A drone's camera hangs between two upright metal plates. This part fills the left plate's window, cushions the camera and holds its angle by friction. Origin: the camera's pivot, y aft, z up.

- The plate is 5 mm thick, and its inner face is 0.8 mm from the camera's side.
- Window corners (y, z; radius): (-6.5, -5; 2), (0.5, -9.8; 2), (4.2, -9.8; 2), (13.7, 4; 1.8), (0.7, 8.5; 2), (-5.5, 2.8; 9).
- An M2 x 8 screw on the pivot passes through from outside, pulls the part against the camera and needs at least 2 mm of thread in it.
- A 2 mm stop pin stands 2.2 mm out of the camera, 9.1 mm from the pivot. It swings from 33.8° above the aft direction to 6.2° below, and must reach the plate's window edges freely.
- The part must stay in the window while the camera is out.
- Rain, grit and crashes. 3,000 a year.

Friction, cushioning and a grip in the window all call for a soft, tough material, so this is TPU, injection moulded.

A plug fills the window. It is 0.2 mm oversize all round at its inner end and tapers by 1°, so it stays in by its own squeeze and still leaves the mould. A 0.8 mm lip fills the gap between plate and camera. It reaches 1.2 mm past the window's edge, except at the aft corner, where the stop pin's recess cuts away about a quarter of its length. The rest of the lip keeps the plug from being pulled through to the outside.

The M2 screw passes through a 2.2 mm hole. Lip and plug are 5.8 mm thick together, which leaves 2.2 mm of its thread in the camera.

The stop pin gets a recess 2.6 mm deep, 0.4 mm more than it stands out. The recess begins at most 7.7 mm from the pivot, runs past the window's edge and extends 12° beyond the swing each way. The pin therefore meets metal and not soft plastic. The recess opens towards the camera, so the mould needs no slide.

CAD program (build123d, mm):

```python
"""Left camera insert. The lip lies between camera and plate from x = 0, the camera's side; the plug fills the plate's window, toward +x.
The camera's pivot is at y = -74.5, z = 27.5."""

import math
from build123d import *

M2_CLEAR = 2.2
CAGE_X = 12.8
CAGE_T = 5
CAGE_WINDOW = [(-81, 22.5, 2), (-74, 17.7, 2), (-70.3, 17.7, 2), (-60.8, 31.5, 1.8), (-73.8, 36, 2), (-80, 30.3, 9)]
CAGE_GAP = 2 * CAGE_X - CAGE_T
CAMERA_AT = (-74.5, 27.5)
TILT_MAX = 40
CAMERA_W = 19  # the 19 mm micro camera standard
INSERT_LIP, INSERT_LIP_T = 1.2, (CAGE_GAP - CAMERA_W) / 2
STOP_ANGLE = 33.8
RELIEF_FROM, RELIEF_TO, RELIEF_PAST, RELIEF_DEEP = 7.7, 17, 12, 2.6
DRAFT = 1
SOFT_GRIP = 0.2  # a side, where TPU grips


def outline(corners, radius=0):
    """A face in the XY plane from corners (x, y) or (x, y, radius), each rounded by a tangent arc."""
    spots = [Vector(*c[:2]) for c in corners]
    ways = [((spots[k - 1] - p).normalized(), (spots[(k + 1) % len(spots)] - p).normalized()) for k, p in enumerate(spots)]
    halves = [math.radians(a.get_angle(b)) / 2 for a, b in ways]
    legs = [(c[2] if len(c) > 2 else radius) / math.tan(h) for c, h in zip(corners, halves)]
    room = [min(1, ((p - spots[k - 1]).length - 0.05) / max(legs[k] + legs[k - 1], 1e-6)) for k, p in enumerate(spots)]
    legs = [leg * min(room[k], room[(k + 1) % len(spots)]) for k, leg in enumerate(legs)]
    edges = []
    for k, (p, (back, on), leg, half) in enumerate(zip(spots, ways, legs, halves)):
        edges.append(Edge.make_line(spots[k - 1] + ways[k - 1][1] * legs[k - 1], p + back * leg))
        if leg > 1e-6:
            crown = p + (back + on).normalized() * leg * (1 - math.sin(half)) / math.cos(half)
            edges.append(Edge.make_three_point_arc(p + back * leg, crown, p + on * leg))
    face = Face(Wire(edges))
    return face if face.normal_at().Z > 0 else -face


def along(motor, sweep, u, v, *rest):
    """The place u along a line at the angle sweep, in degrees, and v across it, from the point given first (here the camera's pivot)."""
    c, s = math.cos(math.radians(sweep)), math.sin(math.radians(sweep))
    return (motor[0] + u * c - v * s, motor[1] + u * s + v * c, *rest)


def grown(face, by):
    return Face(face.outer_wire().offset_2d(by))


def insert_relief():
    """The room that a stop screw sweeps."""
    upper, lower = STOP_ANGLE + RELIEF_PAST, STOP_ANGLE - TILT_MAX - RELIEF_PAST
    corners = [(RELIEF_FROM, upper), (RELIEF_TO, upper), (RELIEF_TO, lower), (RELIEF_FROM, lower)]
    return Plane.YZ * outline([along(CAMERA_AT, angle, radius, 0) for radius, angle in corners], 0.5)


window = outline(CAGE_WINDOW)
with BuildPart() as insert:
    extrude(Plane.YZ * grown(window, INSERT_LIP), INSERT_LIP_T, dir=(1, 0, 0))
    extrude(Plane.YZ.offset(INSERT_LIP_T) * grown(window, SOFT_GRIP), CAGE_T, dir=(1, 0, 0), taper=DRAFT)
    extrude(insert_relief(), RELIEF_DEEP, dir=(1, 0, 0), mode=Mode.SUBTRACT)
    with BuildSketch(Plane.YZ):
        with Locations(CAMERA_AT):
            Circle(M2_CLEAR / 2)
    extrude(amount=INSERT_LIP_T + CAGE_T, mode=Mode.SUBTRACT)

result = insert.part
```
